The frame of an outdoor circuit breaker stands on four legs, each made of two lengths that butt end to end. This part joins them.

- **Leg:** a 100 x 100 x 10 mm angle with a 12 mm root radius. Each flange gets one joint piece on its inner face, so two share a corner.
- **Holes:** 18 mm, for M16 bolts put in from outside. They lie 60 mm from the angle's heel, and 45 and 95 mm above and below the butt.
- **Load per leg:** the cabinet hangs in front of the frame, so count the whole weight on the two front legs: 2,750 kg x 9.81/2 = 13.5 kN. Three lines pulling one way add 3 x 1,250 N x 3.64 m/1.425 m/2 legs = 4.8 kN. The ends may not quite touch, so the joint must be able to carry all of it.

It stands in the rain for decades. With eight to a breaker, we need 1,600 a year.

A flat bar with four threaded holes does this job, so I saw it from S235, drill and tap it in a jig, and galvanise it with the threads masked. Tapping the plate saves 32 loose nuts per breaker, which someone would otherwise have to hold inside the legs' corners.

- **Thickness 15 mm:** about the height of an M16 nut (14.8 mm), so the thread is as long as a nut's.
- **Width 60 mm:** centred on the holes, it runs from 30 to 90 mm from the heel. The root radius ends at 22 mm and the neighbouring plate reaches 25 mm, so it clears both.
- **Length 240 mm:** leaves 25 mm beyond the outer holes.

If the leg ends don't touch, 18.3 kN passes through four bolts on each side of the butt. That is 4.6 kN each, or 4,600/157 = 29 MPa of shear in the thread.

The model, in build123d:

```python
"""Splice. A tapped fish plate inside each flange of a leg, clear of its root radius.
x = 0 is the line of holes, 60 mm from the leg's heel; y runs up the leg from the butt; z = 0 lies on the flange.
SPLIT_Z (the butt) and SPLICE_ZS (the holes) are heights above the ground."""

from build123d import *

SPLIT_Z = 975
SPLICE_W, SPLICE_T, SPLICE_L = 60, 15, 240
SPLICE_ZS = (880, 930, 1020, 1070)
HERE = Pos()
CUT = Mode.SUBTRACT


def boss(d, z0, z1, places=(HERE,), mode=Mode.ADD):
    with Locations(*[p * Pos(0, 0, (z0 + z1) / 2) for p in places]):
        Cylinder(d / 2, abs(z1 - z0), mode=mode)


def drill(d, z0, z1, places=(HERE,)):
    boss(d, z0, z1, places, CUT)


def block(xs, ys, zs, places=(HERE,), mode=Mode.ADD):
    with Locations(*[p * Pos(sum(xs) / 2, sum(ys) / 2, sum(zs) / 2) for p in places]):
        Box(*[abs(b - a) for a, b in (xs, ys, zs)], mode=mode)


with BuildPart() as piece:
    block((-SPLICE_W / 2, SPLICE_W / 2), (-SPLICE_L / 2, SPLICE_L / 2), (0, SPLICE_T))
    drill(16, 0, SPLICE_T, [Pos(0, z - SPLIT_Z, 0) for z in SPLICE_ZS])

result = piece.part
```
